A floor-standing laboratory cabinet of 175 kg needs its right rear upright. Heights are from the floor.

- Stands on a foot plate whose top is at 42 mm; the roof sheet lies at 1,548.5 mm.
- Horizontal frame members meet its front face at 110, 470 and 780 mm, and its inner face at 110, 470 and 1,528.5 mm (centres).
- Side panel and rear cover lie flat on its two outer faces.
- M4 screws on its centre line hold a side skirt at 55 and 110 mm, and rear covers at 70, 400, 745, 815, 1,165 and 1,490 mm. The covers come off for service.
- A chamber 709 mm wide slides in between the two rear uprights, whose outer faces are 797 mm apart. The finished frame is true to ±3 mm.
- Worst load: the cabinet rocks on two feet, 860 N down this upright.
- Indoor air; 30 a year.

The upright is a 1,506.5 mm length of 40 x 40 x 2 mm S235 tube, sawn and welded into the frame. Strength is no issue: 860 N on 297 mm² is 3 MPa. The width comes from the chamber, since 40 mm leaves 4 mm a side against a frame error of 3 mm.

A 2 mm wall gives M4 fewer than three turns of thread, too few for covers that are often removed. Each screw therefore gets a rivet nut in a 6 mm hole, countersunk to 7 mm so that the nut lies flush and the sheet sits flat. Two holes face the side and six face the rear. They are drilled after welding from the panels' templates, so frame distortion does not shift them. The frame is then powder coated.

The model, in FreeCAD:

```python
"""Rear post. z = 0 is its lower end, 42 above the floor; +X faces the side panel and +Y the rear covers."""

import FreeCAD as App
import Part
from FreeCAD import Vector

HEIGHT = 1550
SKIN = 1.5  # thickness of the panels
HEM_Z = 30  # lower edge of fascia and skirts
SKIRT_TOP = 130
SKIRT_LOW_SCREW_Z = 55
COVER_SCREWS_Z = (70, 400, 745, 815, 1165, 1490)
TUBE, TUBE_WALL, TUBE_R = 40, 2, 3
FOOT_PLATE_T = 12
POST_Z = HEM_Z + FOOT_PLATE_T
POST_L = HEIGHT - SKIN - POST_Z
TRAY_Z = SKIRT_TOP
FLUSH_NUT_HOLE = 6
FLUSH_NUT_HEAD = 7
X, Y, Z = Vector(1, 0, 0), Vector(0, 1, 0), Vector(0, 0, 1)


def rounded_bar(side, radius, length):
    bar = Part.makeBox(side, side, length, Vector(-side / 2, -side / 2, 0))
    return bar.makeFillet(radius, [e for e in bar.Edges if e.BoundBox.ZLength > length / 2])


def square_tube(length):
    outside = rounded_bar(TUBE, TUBE_R, length)
    inside = rounded_bar(TUBE - 2 * TUBE_WALL, TUBE_R - TUBE_WALL, length)
    return outside.cut(inside)


def nut_holes(way, heights):
    """Countersunk holes in which M4 rivet nuts lie flush."""
    sink = (FLUSH_NUT_HEAD - FLUSH_NUT_HOLE) / 2
    holes = []
    for z in heights:
        inner = way * (TUBE / 2 - TUBE_WALL) + Z * z
        neck = way * (TUBE / 2 - sink) + Z * z
        holes.append(Part.makeCylinder(FLUSH_NUT_HOLE / 2, TUBE_WALL - sink, inner, way))
        holes.append(Part.makeCone(FLUSH_NUT_HOLE / 2, FLUSH_NUT_HEAD / 2, sink, neck, way))
    return holes


SKIRT_SCREWS_Z = (SKIRT_LOW_SCREW_Z, TRAY_Z - TUBE / 2)

post = square_tube(POST_L)
post = post.cut(nut_holes(X, [z - POST_Z for z in SKIRT_SCREWS_Z]))
post = post.cut(nut_holes(Y, [z - POST_Z for z in COVER_SCREWS_Z]))

result = post
Part.show(result)
```
